- Leads 7 W from a row of transistors on a motor drive's underside into a metal plate below.
- From the plate's face to the board it is 8 mm. The transistors take 0.8 mm of that, and an insulating pad, 1.2 mm thick and 5 W/m·K, cut to suit, lies against them.
- The plate is 3 mm thick, with Ø3.4 holes 12 mm to each side of the row's middle.
- In the tightest joint, a ring of 21 mm radius turns about an axis 25.8 mm to one side of the row's centre line.
- Let the pad's temperature drop stay below 10 K.
- Enclosed and dry, with vibration.
- Yearly need: 3,000.

The pad is the bottleneck, so its area sets the bar's footprint. At 38 × 8 mm and its full thickness it loses 7 × 0.0012 / (5 × 0.000304) = 5.5 K. The bar itself loses under 1 K over its height, so ordinary 6061-T6 is good enough.

The 8 mm width leaves 0.8 mm to the turning ring. The height is what remains between plate and board, and 0.3 mm more: 8 − 0.8 − 1.2 + 0.3 = 6.3 mm. A 6 mm bar would leave the pad no squeeze, and an air gap of only 0.01 mm would add 9 K, which breaks the 10 K limit. The 6.3 mm bar squeezes the pad to 0.9 mm, where it loses 7 × 0.0009 / (5 × 0.000304) = 4.1 K. The pad has to be of a soft grade, so that it gives way rather than the board.

That makes it a piece of 8 mm square bar, sawn to length and milled down to 6.3 mm, with two M3 threads right through at ±12 mm. Screws come up through the plate, so nothing stands on the side that presses on the pad. Tumbling takes off the saw's and the cutter's burrs, which could otherwise cut through the insulation.

CAD program (FreeCAD, mm):

```python
"""Heat bar. Leads the transistors' 7 W through a pad into the metal plate below. z runs up from the plate's face."""

import FreeCAD as App
import Part
from FreeCAD import Vector

HEAT_BAR = (38, 8, 6.3, 12)  # under the transistors: long, wide, high (squeezes the pad by 0.3), its screws from the middle


def heat_bar_screws(y=0):
    return [(x, y) for x in (HEAT_BAR[3], -HEAT_BAR[3])]


def heat_bar_holes():
    return [Part.makeCylinder(3 / 2, HEAT_BAR[2], Vector(x, y, 0)) for x, y in heat_bar_screws()]


bar = Part.makeBox(*HEAT_BAR[:3], Vector(-HEAT_BAR[0] / 2, -HEAT_BAR[1] / 2, 0))
bar = bar.cut(heat_bar_holes())

result = bar
Part.show(result)
```
